These magnets form the poles of a slow 12-pole generator rotor that turns inside a slotted steel stator.

Each sits on a flat steel seat 47 mm from the axis, 22.2 mm wide between low ribs, on a pack 28 mm long. The stator's bore is 53 mm in radius, and at least 1 mm must stay free. The field in that gap should have a fundamental near 1 T. The rotor has to start in light wind, so the pull toward single teeth must be weak: the field should fade toward the sides of a pole.

Top speed is 1,000 rpm. Damp air can reach the surface. We need 36,000 a year with north facing outward, and as many of the same shape magnetised the other way.

About 1 T across a gap this size, from a part with only 5 mm of height available, calls for sintered NdFeB. The blocks are pressed, sintered, ground on all faces, tumbled and nickel plated, since the bare alloy rusts. They are magnetised last.

The height is the whole space there is: 53 - 1 - 47 = 5 mm at the middle. The outer face is crowned to a 24 mm radius, much tighter than the bore. The block thins to 2.3 mm at its sides and the gap opens from 1 to about 2.5 mm, so the field fades there as asked.

The base is flat, 22 x 27.8 mm, which is easy to grind and leaves 0.1 mm at every side of the seat. It is also the bonding face. At 1,000 rpm a 19 g block pulls with about 10 N on 612 mm², under 0.02 MPa, so epoxy holds it without a sleeve that would take up gap.

The part in CadQuery (millimetres):

```python
"""Magnet north. Flat base on x = 0, crowned toward the air gap."""

import math

import cadquery as cq

CORE_L = 112
MAGNET_T = 5
MAGNET_W = 22
MAGNET_CROWN = 24
MAGNET_PLAY = 0.1
PACKS = 4
PACK_L = CORE_L / PACKS
MAGNET_L = PACK_L - 2 * MAGNET_PLAY
stock = 0

half_w = MAGNET_W / 2 + stock
crown_r = MAGNET_CROWN + stock
edge_x = MAGNET_T - MAGNET_CROWN + math.sqrt(crown_r**2 - half_w**2)

magnet = (
    cq.Workplane("XY")
    .workplane(offset=-stock)
    .moveTo(-stock, -half_w)
    .lineTo(edge_x, -half_w)
    .threePointArc((MAGNET_T + stock, 0), (edge_x, half_w))
    .lineTo(-stock, half_w)
    .close()
    .extrude(MAGNET_L + 2 * stock)
)

result = magnet
```
